- Guards the controller on a drumming robot's back; comes off for service with every lead still plugged in.
- Datum: midway between the hip axes; x right, y front, z up, in mm.
- Chest: side walls 113 apart outside, z 69.5 to 126; M3 threads at y −41, z 84 and 120.
- Back plate, y −17 to −18.5: slots 1.6 wide at x ±36, z 46.7 to 57.3 on the right, to 63.3 on the left.
- Controller parts and leads reach back to about y −49.
- The legs' leads come up from below, in front of y −30; the arms' leads cross above the waist's sides, from z 61 up on the right and from z 70 up on the left.
- From above: start button, 3.5 across, at x −10, y −28.6; USB plug, 10.6 × 8.5, at x −31, y −25.9.
- Head's lead enters from above at x 0, y −39, in a split grommet for an 8 mm hole.
- Rocker switch, cut-out 19.2 × 13, on the left of the waist at y −33, z 55; thumb force 30 N.
- Arms swing beside the waist, which stays within x ±40.
- The controller gives off heat. 200 a year.

I fold a T-shaped lid from 1 mm aluminium 5052: 115.5 wide over the chest, 73 at the waist, 90.5 high and 32 deep, or 33.5 with the tongues at its waist. Its sides go over the chest with 0.25 mm of play each, and the screws draw them in. Eight slots of 25 × 3 mm let heat out.

Everything reached from above is a notch open to the front edge, so the cover slides straight back past button and USB plug. The head's lead leaves through a 4.5 mm throat, which passes the lead but not the grommet.

The switch weakens the left flange, leaving 6.5 mm of sheet above and below it. I end that flange in a tongue in the back plate, so it is held at both ends. Over a 31 mm span, 30 × 31 / 4 / (2 × 6.5 / 6) = 107 MPa, against a yield of 193. Held at the rear only, with the thumb at the front end, it would pass 250.

The model, in FreeCAD:

```python
"""Back cover. T-shaped lid over the controller, with two columns of vents."""

import math

import FreeCAD as App
import Part
from FreeCAD import Vector

T = 1.5
T_COVER = 1.0
M3_CLEAR = 3.4
BEND_PLAY = 0.25  # where a bent U goes over something; its screws spring it shut
CHEST_X = 56.5
CHEST_LOW = 69.5
CHEST_TOP = 130.5
CORE_REAR = -17
COVER_Y, COVER_X, WAIST_X, WAIST_LOW, WAIST_TOP, COVER_LIP = -50.5, CHEST_X + BEND_PLAY + T_COVER, 36.5, 40, {1: 60, -1: 68}, 10
TONGUE_Z = {1: (47, 57), -1: (47, 63)}
COVER_SCREW_Y, COVER_SCREW_Z = -41, (84, 120)
VENT, VENT_PITCH, VENT_Z, VENT_ROWS = (25, 3), (46, 10.3), 105, 4
BOARD_T = 1.6
STANDOFF_L = 6
BOARD_FACE = CORE_REAR - STANDOFF_L - BOARD_T
USB_AT = (-31, 20.8)
USB_NOTCH = (13, -31.5)
BUTTON_AT = (-10, 19.5)
BUTTON_AXIS = 4
PLUNGER_D = 3.5
HEAD_GROMMET_Y = -39
HEAD_GROMMET = (8, 5, 12, 1.8)
THROAT = 4.5  # of the head grommet's keyhole: it passes the lead, but not the grommet
SWITCH_CUT = (19.2, 13)
SWITCH_AT = (-33, 55)
X, Y, Z = Vector(1, 0, 0), Vector(0, 1, 0), Vector(0, 0, 1)


def at_x(x):
    """Sketch plane with coordinates (y, z)."""
    return App.Placement(Vector(x, 0, 0), App.Rotation(Y, Z, X))


def at_y(y):
    """Sketch plane with coordinates (x, z)."""
    return App.Placement(Vector(0, y, 0), App.Rotation(X, Z, -Y))


def at_z(z):
    return App.Placement(Vector(0, 0, z), App.Rotation())


def outline(plane, *corners):
    """A face through square corners (u, v), or (u, v, radius) where it is rounded."""
    points = [Vector(c[0], c[1], 0) for c in corners]
    turns = []
    for i, c in enumerate(corners):
        p = points[i]
        r = c[2] if len(c) > 2 else 0
        a = (points[i - 1] - p).normalize() * r
        b = (points[(i + 1) % len(points)] - p).normalize() * r
        middle = p + (a + b) * (1 - math.sqrt(0.5))
        turns.append((r, [plane.multVec(v) for v in (p + a, middle, p + b)]))
    edges = []
    for i, (r, arc) in enumerate(turns):
        edges.append(Part.LineSegment(turns[i - 1][1][2], arc[0]).toShape())
        if r:
            edges.append(Part.Arc(*arc).toShape())
    return Part.Face(Part.Wire(edges))


def panel(plane, u0, u1, v0, v1, r0=0, r1=0):
    """A rectangle; r0 rounds the corners at v0, r1 those at v1."""
    return outline(plane, (u0, v0, r0), (u1, v0, r0), (u1, v1, r1), (u0, v1, r1))


def slot(plane, a, b, d):
    """A face of width d with round ends, centred on a and b."""
    a, b = Vector(a[0], a[1], 0), Vector(b[0], b[1], 0)
    along = (b - a).normalize() * (d / 2)
    side = Vector(-along.y, along.x, 0)
    p = [plane.multVec(v) for v in (a + side, a - along, a - side, b - side, b + along, b + side)]
    return Part.Face(Part.Wire([
        Part.Arc(p[0], p[1], p[2]).toShape(),
        Part.LineSegment(p[2], p[3]).toShape(),
        Part.Arc(p[3], p[4], p[5]).toShape(),
        Part.LineSegment(p[5], p[0]).toShape(),
    ]))


def bend(corner, leg_a, leg_b, length, t=T):
    """A right-angled bend. corner is the middle of the line where the inner faces would meet, and the legs leave it."""
    axis = leg_a.cross(leg_b)
    centre = corner + (leg_a + leg_b) * t - axis * (length / 2)
    diagonal = (leg_a + leg_b).normalize()
    outer = [centre - v * (2 * t) for v in (leg_a, diagonal, leg_b)]
    inside = [centre - v * t for v in (leg_b, diagonal, leg_a)]
    quarter = Part.Face(Part.Wire([
        Part.Arc(*outer).toShape(),
        Part.LineSegment(outer[2], inside[0]).toShape(),
        Part.Arc(*inside).toShape(),
        Part.LineSegment(inside[2], outer[0]).toShape(),
    ]))
    return quarter.extrude(axis * length)


t, inner, rim = T_COVER, COVER_Y + T_COVER, CORE_REAR - T
wide, waist, top, low = COVER_X - 2 * t, WAIST_X - 2 * t, CHEST_TOP - 2 * t, WAIST_LOW + 2 * t

half = [(waist, low), (waist, CHEST_LOW, 1), (wide, CHEST_LOW), (wide, top)]
back = outline(at_y(inner), *half, *[(-c[0], *c[1:]) for c in half[::-1]]).extrude(-Y * t)
vents = []
reach = (VENT[0] - VENT[1]) / 2
for x in (-VENT_PITCH[0] / 2, VENT_PITCH[0] / 2):
    for row in range(VENT_ROWS):
        z = VENT_Z + (row - (VENT_ROWS - 1) / 2) * VENT_PITCH[1]
        vents.append(slot(at_y(inner), (x - reach, z), (x + reach, z), VENT[1]).extrude(-Y * t))
back = back.cut(vents)

roof = panel(at_z(top + t), -wide, wide, inner + t, rim, r1=1).extrude(Z * t)
grommet_at = Vector(0, HEAD_GROMMET_Y, top + t)
roof = roof.cut([
    # the cylinder's seam is turned into the throat
    Part.makeCylinder(HEAD_GROMMET[0] / 2, t, grommet_at).rotated(grommet_at, Z, 90),
    # the head's lead slips through the throat, so it stays plugged in when the cover comes off
    Part.makeBox(THROAT, CORE_REAR - HEAD_GROMMET_Y, t, grommet_at - X * (THROAT / 2)),
    # start button and USB socket are reached from above
    slot(at_z(top + t), (BUTTON_AT[0], BOARD_FACE - BUTTON_AXIS), (BUTTON_AT[0], CORE_REAR), PLUNGER_D + 1).extrude(Z * t),
    panel(at_z(top + t), USB_AT[0] - USB_NOTCH[0] / 2, USB_AT[0] + USB_NOTCH[0] / 2, USB_NOTCH[1], CORE_REAR, r0=2).extrude(Z * t),
])

parts = [
    back,
    bend(Vector(0, inner, top + t), -Z, Y, 2 * wide, t),
    roof,
    bend(Vector(0, inner, low - t), Z, Y, 2 * waist, t),
    panel(at_z(low - t), -waist, waist, inner + t, COVER_Y + COVER_LIP, r1=2).extrude(-Z * t),
]
for s in (1, -1):
    parts.append(bend(Vector(s * (wide + t), inner, (CHEST_LOW + top) / 2), X * -s, Y, top - CHEST_LOW, t))
    side = outline(at_x(s * (wide + t)), (inner + t, CHEST_LOW), (rim, CHEST_LOW, 2), (rim, top, 2), (inner + t, top)).extrude(X * (s * t))
    parts.append(side.cut([Part.makeCylinder(M3_CLEAR / 2, t, Vector(s * (wide + t), COVER_SCREW_Y, z), X * s) for z in COVER_SCREW_Z]))
    high, (z0, z1), edge = WAIST_TOP[s], TONGUE_Z[s], rim - 2 * BEND_PLAY
    parts.append(bend(Vector(s * (waist + t), inner, (low + high) / 2), X * -s, Y, high - low, t))
    side = outline(
        at_x(s * (waist + t)),
        (inner + t, low), (edge, low, 2), (edge, z0), (CORE_REAR, z0, 1), (CORE_REAR, z1, 1), (edge, z1), (edge, high, 2), (inner + t, high),
    ).extrude(X * (s * t))
    if s < 0:
        # cut-out of a 21 x 15 rocker switch
        corner = Vector(-waist - 2 * t, SWITCH_AT[0] - SWITCH_CUT[0] / 2, SWITCH_AT[1] - SWITCH_CUT[1] / 2)
        side = side.cut(Part.makeBox(t, *SWITCH_CUT, corner))
    parts.append(side)

result = parts[0].multiFuse(parts[1:]).removeSplitter()
Part.show(result)
```
